In the base of a wire embedding machine, this part carries eight ultrasonic generators (7 kg each) and a computer (11 kg). It lies on three level steel tubes, 100 mm wide, that run along x at y = -500, -150 and 500 from its centre. The outer two have M6 threads at x = ±200. Posts leave 570 mm of width, and the cabinet 1,160 mm of length.

These units are held by M4 screws through 2 mm ears. The generators stand at 68 mm pitch about x = 0, with screws at y = -430 and -80, and draw cooling air from below. The computer's screws are at x = 0, y = -10 and 410. Two junction boxes have theirs at x = ±108 and ±188, y = -45. The bay is dry and indoors. We need 40 a year.

The shelf must carry 67 kg, hold many small screws and let air through. A flat plate does this without bends: 560 x 1,090 mm, which leaves 5 mm to the posts on each side.

It is 4 mm thick for two reasons. M4 threads get more than five turns in the plate itself, so no nuts are needed underneath. And over the widest gap between tubes, 550 mm, the computer's 108 N at mid-span bends it by about 0.6 mm; at 2 mm thickness it would be eight times that.

Eight slots of 160 x 10 mm feed air to the generators. They run from y = -395 to -235, inside the gap between the front two tubes, so no tube blocks them. The plate is laser-cut from galvanised sheet, which needs no further coating, and then tapped.

The part in FreeCAD (millimetres):

```python
"""Floor shelf."""

import FreeCAD as App
import Part
from FreeCAD import Vector

UP = Vector(0, 0, 1)


def both(size, middle=0):
    return (middle - size, middle + size)


def row(count, pitch, middle=0):
    return [middle + (k - (count - 1) / 2) * pitch for k in range(count)]


def grid(xs, ys, zs):
    """Every point of the given x, y and z; each is one number or several."""
    xs, ys, zs = (v if isinstance(v, (list, tuple)) else [v] for v in (xs, ys, zs))
    return [(x, y, z) for x in xs for y in ys for z in zs]


CLEARANCE = {3: 3.4, 4: 4.5, 5: 5.5, 6: 6.6, 8: 9, 10: 11, 12: 13.5}
DEPTH = 1250
TIE_Y = (125, 475, 1125)
TIE_HOLES = both(200)
JUNCTION_X = 148
JUNCTION_SCREWS = both(40)
JUNCTION_HOLES = [x + d for x in both(JUNCTION_X) for d in JUNCTION_SCREWS]
PLATE_GAUGE = 4
EAR = 10
FLOOR_SHELF = (560, 1090)
FLOOR_SHELF_SCREWS = grid(TIE_HOLES, both(DEPTH / 2 - TIE_Y[0]), 0)
GENERATOR, GENERATOR_AT = (62, 330, 220), grid(row(8, 68), -255, 0)
COMPUTER, COMPUTER_AT = (330, 400, 180), [(0, 200, 0)]
FLOOR_JUNCTION_Y = -45


def drilled(shape, d, depth, normal, points):
    """Holes into the face that looks along normal."""
    return shape.cut([Part.makeCylinder(d / 2, depth, Vector(*p), normal * -1) for p in points])


def ear_holes(case, places):
    return [(x, y + d, z) for x, y, z in places for d in both(case[1] / 2 + EAR)]


def slot(x, y, length, width, depth):
    """A slot along y, cut down from z = 0."""
    r = width / 2
    low, high = both(length / 2 - r, y)
    a, b = Vector(x + r, low, 0), Vector(x + r, high, 0)
    c, d = Vector(x - r, high, 0), Vector(x - r, low, 0)
    wire = Part.Wire([
        Part.LineSegment(a, b).toShape(),
        Part.Arc(b, Vector(x, high + r, 0), c).toShape(),
        Part.LineSegment(c, d).toShape(),
        Part.Arc(d, Vector(x, low - r, 0), a).toShape(),
    ])
    return Part.Face(wire).extrude(Vector(0, 0, -depth))


shelf = Part.makeBox(*FLOOR_SHELF, PLATE_GAUGE, Vector(-FLOOR_SHELF[0] / 2, -FLOOR_SHELF[1] / 2, -PLATE_GAUGE))
shelf = drilled(shelf, CLEARANCE[6], PLATE_GAUGE, UP, FLOOR_SHELF_SCREWS)
shelf = drilled(shelf, 4, PLATE_GAUGE, UP, ear_holes(GENERATOR, GENERATOR_AT) + ear_holes(COMPUTER, COMPUTER_AT) + grid(JUNCTION_HOLES, FLOOR_JUNCTION_Y, 0))
# air for the generators
shelf = shelf.cut([slot(x, y - 60, 160, 10, PLATE_GAUGE) for x, y, _ in GENERATOR_AT])

result = shelf
Part.show(result)
```
